When a pump's delivery pressure reaches its limit, set between 85 and 280 bar, this spool moves up to 3 mm against a spring and sends oil to the piston that cuts the stroke. It slides in a honed 6 mm bore; from the plug that it rests on, the bore is crossed by the delivery way at 6 mm, the control way (3 mm wide) at 16 mm, a link to a second valve at 26 mm and the tank way at 36 mm, the others being 4.5 mm wide. The bore opens into the spring chamber at 55 mm, where a spring seat waits at 57 mm; at rest the control way must be open to the link, which can itself carry delivery pressure. The oil is mineral, and 1,000 spools are needed a year.

The spool has to switch one 3 mm way between two others, without joining all three. Its first land is 3.2 mm long, from 13.2 to 16.4 mm. At rest it leaves 1.1 mm of the control way open to the link. After 1.1 mm of travel that opening is shut, and at 1.3 mm delivery oil begins to enter.

A second land, 5 mm long, keeps the link's pressure from the tank way. The last land, 19 mm long, guides the spool and reaches 2 mm into the chamber to push the spring seat.

Between lands, and at its tail, the spool is necked to 4 mm.

Leakage and sticking decide the fit. The diameter is 0.012 mm under the bore, and grooves 0.3 mm deep even out the pressure round the lands that seal. I choose 100Cr6, grooved on a lathe, hardened and ground centreless, so that all lands share one diameter.

The model, in FreeCAD:

```python
"""Cutoff spool."""

import FreeCAD as App
import Part
from FreeCAD import Vector

SPOOL_PLAY = 0.012
EDGE = 0.5
SPOOL_D = 6
SPOOL_NECK = 4
SPOOL_L = 57
CUTOFF_SPOOL = {  # from the tail
    "necks": [(0, 13.2), (16.4, 27.5), (32.5, 38)],
    "grooves": [14.5, 30, 41, 44, 47],
}
BALANCE_D, BALANCE_W = 5.4, 0.5  # the grooves even out the pressure round each land


def make_ring(inner, outer, height):
    return Part.makeCylinder(outer / 2, height).cut(Part.makeCylinder(inner / 2, height))


size = CUTOFF_SPOOL

spool = Part.makeCylinder((SPOOL_D - SPOOL_PLAY) / 2, SPOOL_L)
spool = spool.makeChamfer(EDGE, [e for e in spool.Edges if abs(e.CenterOfMass.z - SPOOL_L) < 0.01])
for z0, z1 in size["necks"]:
    spool = spool.cut(make_ring(SPOOL_NECK, SPOOL_D, z1 - z0).translated(Vector(0, 0, z0)))
for z in size["grooves"]:
    spool = spool.cut(make_ring(BALANCE_D, SPOOL_D, BALANCE_W).translated(Vector(0, 0, z)))

result = spool
Part.show(result)
```
